A small hobby servo hangs shaft down and turns a sensor head on top of a robot car. This part holds the servo's shaft still, so that the case turns, ±90 degrees.

Heights count from the tops of four M3 posts, and plan positions from the shaft's axis, in mm. The posts, 10 tall, stand in a rectangle 31 long by 27.5 wide, centred 4 behind the axis.

The servo's cross horn is bought with longer arms, which are snipped to a span of 17 with round ends. Its arms are 4.2 wide and 1.5 thick, round an 8.2 disc, and a hub of 7 diameter rises from it. A 2 x 8 tapping screw comes up from below through the horn into the shaft, which has a hole 6.3 deep. The horn's web there is 1 thick. The servo's gear dome begins 4.2 above the horn's underside and its flat face 8.2 above; the dome reaches 8.6 from the axis as it turns.

Stall torque is 0.18 N m, the head weighs 24 g, and 10,000 are needed yearly.

The horn must not slip at stall, so it drops into a cross-shaped recess 1.5 mm deep with 0.1 mm play on each side. Four arm flanks, each about 2.9 x 1.5 mm at a 5 mm radius, share 0.18 N m: 9 N each, or 2 MPa. Moulded ABS takes that easily, and the recess costs nothing once it is in the tool, though each horn must be snipped to fit it.

The screw's length sets the floor. With 1.6 mm under the horn and 1 mm of horn web, 5.4 mm of the screw enters the shaft's 6.3 mm hole. The underside is cored 2.8 mm deep, which hides the screw's head and avoids a thick lump of plastic.

The plate is 37 x 34 x 2.8 mm, enough to surround the four posts. A ring of 22.6 mm outside diameter rises to 11.3 mm. It encloses the horn and the end of the gear dome, with 0.9 mm clear at the dome's widest, and stops 1.3 mm below the servo's flat face.

The model, in FreeCAD:

```python
"""Head base. The pan axis is z."""

import math

import FreeCAD as App
import Part
from FreeCAD import Vector

SIDES = (1, -1)  # left, right
DRAFT = 1
M2_HOLE = 2.2
M3_HOLE = 3.2
PLAY = 0.2
PAN_X = 40
BASE_AHEAD, BASE_SIZE, BASE_T, BASE_CORNER, BASE_HOLES = -4, (37, 34), 2.8, 3, (31, 27.5)
RING_D, RING_WALL, RING_H, RING_FLOOR = 22.6, 1.8, 11.3, 1.6
HORN_SPAN = 17
HORN_ARM_W = 4.2
HORN_ARM_T = 1.5
HORN_HUB_D = 7
HEAD_POSTS = [(PAN_X + BASE_AHEAD + a * BASE_HOLES[0] / 2, b * BASE_HOLES[1] / 2) for a in SIDES for b in SIDES]


def drawn_in(height, angle):
    return height * math.tan(math.radians(angle))


def base_outline(z, inset=0):
    x = BASE_SIZE[0] / 2 - BASE_CORNER
    y = BASE_SIZE[1] / 2 - BASE_CORNER
    r = BASE_CORNER - inset
    mid = Vector(BASE_AHEAD, 0, z)
    up = Vector(0, 0, 1)
    return Part.Wire([
        Part.makeLine(mid + Vector(x + r, -y, 0), mid + Vector(x + r, y, 0)),
        Part.makeCircle(r, mid + Vector(x, y, 0), up, 0, 90),
        Part.makeLine(mid + Vector(x, y + r, 0), mid + Vector(-x, y + r, 0)),
        Part.makeCircle(r, mid + Vector(-x, y, 0), up, 90, 180),
        Part.makeLine(mid + Vector(-x - r, y, 0), mid + Vector(-x - r, -y, 0)),
        Part.makeCircle(r, mid + Vector(-x, -y, 0), up, 180, 270),
        Part.makeLine(mid + Vector(-x, -y - r, 0), mid + Vector(x, -y - r, 0)),
        Part.makeCircle(r, mid + Vector(x, -y, 0), up, 270, 360),
    ])


def horn_outline(play=0):
    hub = HORN_HUB_D / 2 + 0.6 + play
    w = HORN_ARM_W / 2 + play
    tip = HORN_SPAN / 2 + play
    root = math.sqrt(hub**2 - w**2)  # where an arm leaves the hub
    diagonal = hub * math.sqrt(0.5)
    points = [
        Vector(root, -w, 0),
        Vector(tip - w, -w, 0),
        Vector(tip, 0, 0),
        Vector(tip - w, w, 0),
        Vector(root, w, 0),
        Vector(diagonal, diagonal, 0),
        Vector(w, root, 0),
    ]
    edges = []
    for angle in (0, 90, 180, 270):
        turn = App.Rotation(Vector(0, 0, 1), angle)
        p = [turn.multVec(point) for point in points]
        edges += [
            Part.LineSegment(p[0], p[1]).toShape(),
            Part.Arc(p[1], p[2], p[3]).toShape(),
            Part.LineSegment(p[3], p[4]).toShape(),
            Part.Arc(p[4], p[5], p[6]).toShape(),
        ]
    return Part.Face(Part.Wire(edges))


recess = horn_outline(PLAY / 2)
base = Part.makeLoft([base_outline(0), base_outline(BASE_T, drawn_in(BASE_T, 1))], True, True)
base = base.makeFillet(0.4, [e for e in base.Edges if e.CenterOfMass.z > BASE_T - 0.01])
for x, y in HEAD_POSTS:
    base = base.cut(Part.makeCylinder(M3_HOLE / 2, BASE_T, Vector(x - PAN_X, y, 0)))

ring_h = RING_H - BASE_T
ring = Part.makeCone(RING_D / 2, RING_D / 2 - drawn_in(ring_h, DRAFT), ring_h, Vector(0, 0, BASE_T))
base = base.fuse(ring).removeSplitter()
ring_foot = [
    e for e in base.Edges
    if abs(e.CenterOfMass.z - BASE_T) < 0.01 and abs(e.Length - math.pi * RING_D) < 0.01
]
base = base.makeFillet(0.5, ring_foot)

bore_r = RING_D / 2 - RING_WALL
bore_z = BASE_T + RING_FLOOR + HORN_ARM_T
bore_h = RING_H - bore_z
base = base.cut(Part.makeCone(bore_r - drawn_in(bore_h, DRAFT), bore_r, bore_h, Vector(0, 0, bore_z)))

# the horn's recess, the screw's hole and the coring underneath
base = base.cut(recess.translated(Vector(0, 0, BASE_T + RING_FLOOR)).extrude(Vector(0, 0, HORN_ARM_T)))
base = base.cut(Part.makeCone(bore_r, bore_r - drawn_in(BASE_T, 2), BASE_T))
base = base.cut(Part.makeCylinder(M2_HOLE / 2, RING_H))

result = base
Part.show(result)
```
